An upward-looking alignment camera of 0.47 kg has to hang beside a mast and keep its aim while the machine drives over joints outdoors; 20 are built a year. With the mast's axis and the camera's underside as datum, a clamp offers a flat face 62 mm to the right, with two M5 threads 48 mm forward, at 12 and 54 mm up; the camera's centre is 116 mm right and 44 mm forward, and its foot, 136 mm high, has a flat back 28 mm forward with three M4 holes 80 mm right, at 10, 36 and 72 mm up. A round collar of 68 mm radius surrounds the mast from 78 to 110 mm up and must not be touched.

Two flat faces at right angles call for an angle bracket. I cut it by laser from 3 mm aluminium sheet and bend it once.

One leg lies on the clamp's side and takes the two M5 screws. The other turns outward behind the camera's foot and ends 101.5 mm from the axis, past the foot's 80 mm screw line. The camera's weight acts only about 50 mm beyond the clamp, roughly 0.24 N m, so 3 mm is chosen for steadiness, not strength.

The bracket is 140 mm high, from 4 mm below the camera's underside to the top of its foot, which is backed over its whole height.

That height takes it past the collar. The bend's outer radius of 6 mm passes the collar by 0.7 mm; a square corner would stand 66.9 mm from the axis and foul it.

The model, in build123d:

```python
"""Scope bracket."""

import math
from build123d import *

CLEAR = {3: 3.4, 4: 4.5, 5: 5.5, 6: 6.6, 8: 9, 10: 11}
CLAMP = (124, 60, 84)
CLAMP_ZS = (1243, 1672, 1951)
SCOPE_Z = 1918
SCOPE_SCREW_X = 80
SCOPE_SCREW_ZS = (10, 36, 72)
SCOPE_BRACKET, SCOPE_BRACKET_Y, SCOPE_BRACKET_SCREW = (38, 140, 3), -28, (-48, 21)
DOWN = (Align.CENTER, Align.CENTER, Align.MAX)
CUT = Mode.SUBTRACT
ALONG_X = Rot(0, 90, 0)


def both(v):
    return -v, v


def facing(point, way, across=None):
    return Plane(point, x_dir=across, z_dir=way).location


def within(frames, places):
    return [f * p for f in ([frames] if isinstance(frames, Location) else frames) for p in places]


def lifted(places, by):
    return [p * Pos(0, 0, by) for p in places]


def drill(places, d, depth, point=False):
    with Locations(*places):
        Cylinder(d / 2, depth, align=DOWN, mode=CUT)
    if point:
        with Locations(*lifted(places, -depth)):
            Cone(0, d / 2, d / 2 / math.tan(math.radians(59)), align=DOWN, mode=CUT)


def bent(points, t, r, plane=Plane.XY):
    """The section of a bent sheet about its middle line; r is the inner radius."""
    line = [Vector(*p) for p in points]
    ways = [(b - a).normalized() for a, b in zip(line, line[1:])]
    pairs = list(zip([ways[0], *ways], [*ways, ways[-1]]))
    sides = [Vector(-(a + b).Y, (a + b).X) * (t / 2 / (1 + a.dot(b))) for a, b in pairs]
    with BuildSketch(plane) as sketch:
        Polygon(*[p - s for p, s in zip(line, sides)], *[p + s for p, s in zip(line, sides)][::-1], align=None)
        for p, s, (a, b) in list(zip(line, sides, pairs))[1:-1]:
            inward = s if a.cross(b).Z > 0 else -s
            fillet(sketch.vertices().sort_by_distance(p + inward)[0], r)
            fillet(sketch.vertices().sort_by_distance(p - inward)[0], r + t)
    return sketch.sketch


BRACKET_HOLES = [Pos(CLAMP[0] / 2, SCOPE_BRACKET_SCREW[0], z) * ALONG_X for z in both(SCOPE_BRACKET_SCREW[1])]
SCOPE_SCREWS = [facing((SCOPE_SCREW_X, SCOPE_BRACKET_Y, z), (0, -1, 0)) for z in SCOPE_SCREW_ZS]

width, height, t = SCOPE_BRACKET
x, y = CLAMP[0] / 2 + t / 2, SCOPE_BRACKET_Y + t / 2
with BuildPart() as bracket:
    extrude(bent([(x, -CLAMP[1]), (x, y), (x + width, y)], t, t, Plane.XY.offset(-4)), height, dir=(0, 0, 1))
    drill(within(Pos(t, 0, CLAMP_ZS[2] - SCOPE_Z), BRACKET_HOLES), CLEAR[5], t)
    drill(SCOPE_SCREWS, CLEAR[4], t)

result = bracket.part
```
